In a chip conveyor's tail, the belt's rollers turn round a fixed ring on a bush that sticks out of the casing wall, and a jam can pull that ring toward the head with two strands of 65 N m / 33 mm, 4 kN in all, acting 33 mm from the wall. A support, 400 a year, must pass this pull from the bush's 30 mm neck, free from the wall out to 28 mm, into the roller track above. From the bush's axis, the track's underside is 15.7 mm up, level from 60.7 mm toward the head onward, and slopes down at 10° nearer the axis, ending 21 mm from it; the chain's links pass 23.5 mm above and below the axis on the straight runs and 17 mm from it round the tail, all in coolant.

Left alone, the bush would carry the pull as a 33 mm cantilever from thin sheet. This plate holds it 21.5 mm from the wall, only 11.5 mm from the line of the pull.

It stands in the plane of the chain's links, so it keeps to the head side of the bush, inside the belt's loop. Its height of 15.7 mm above and below the axis leaves the straight runs 7.8 mm.

A 15 mm radius cradles the neck where the pull presses. If the wall only acts as a hinge, the plate takes 4 × 33/21.5 = 6.1 kN; on a contact 14.4 mm high that is 6,100/(14.4 × 5) = 85 MPa. The upper edge follows the track's level part and its 10° slope, and gives some 64 mm for welding. It also props the track's end, where the rollers come on.

It is a flat laser blank of 5 mm S235, without bends or holes.

The model, in OpenSCAD:

```openscad
// Bush stay. Cradles the tail bush's neck, props the upper track's nose, and leads the pull of a jammed belt into that track. Origin: on the bush's axis

$fn = 96;

LENGTH = 2134;
FRAME_H = 127;
TAIL_R = FRAME_H / 2;
TAIL_Y = LENGTH - TAIL_R;
TRACK_T = 5;
TRACK_PLAY = 0.3;
RING_NOSE_ANGLE = 10;
UPPER_END_Y = 2010;
BUSH_NECK = 30;
STAY_NOSE = [10, 15];
STAY_KNEE = 28;
STAY_END = 85;
STAY_TOE_H = 8;
ROLLER_D = 22;
TURN_R = 32;  // the axles' path round the tail rings
UPPER_Z = TAIL_R + TURN_R;
UPPER_TRACK_Z = UPPER_Z - ROLLER_D / 2 - TRACK_PLAY;

top = UPPER_TRACK_Z - TRACK_T - TAIL_R;
knee = TAIL_Y - UPPER_END_Y + TRACK_T / 2 * tan(RING_NOSE_ANGLE / 2);
under = STAY_NOSE[0];
over = STAY_NOSE[1];
drop = (knee - over) * tan(RING_NOSE_ANGLE);

// Stands a profile of (y, z) up across x.
module across() {
    rotate([90, 0, 90]) children();
}

across()
    linear_extrude(height = TRACK_T, center = true)
        difference() {
            polygon([
                [-over, top - drop],
                [-knee, top],
                [-STAY_END, top],
                [-STAY_END, top - STAY_TOE_H],
                [-STAY_KNEE, -top],
                [-under, -top]
            ]);
            circle(d = BUSH_NECK);
        }
```
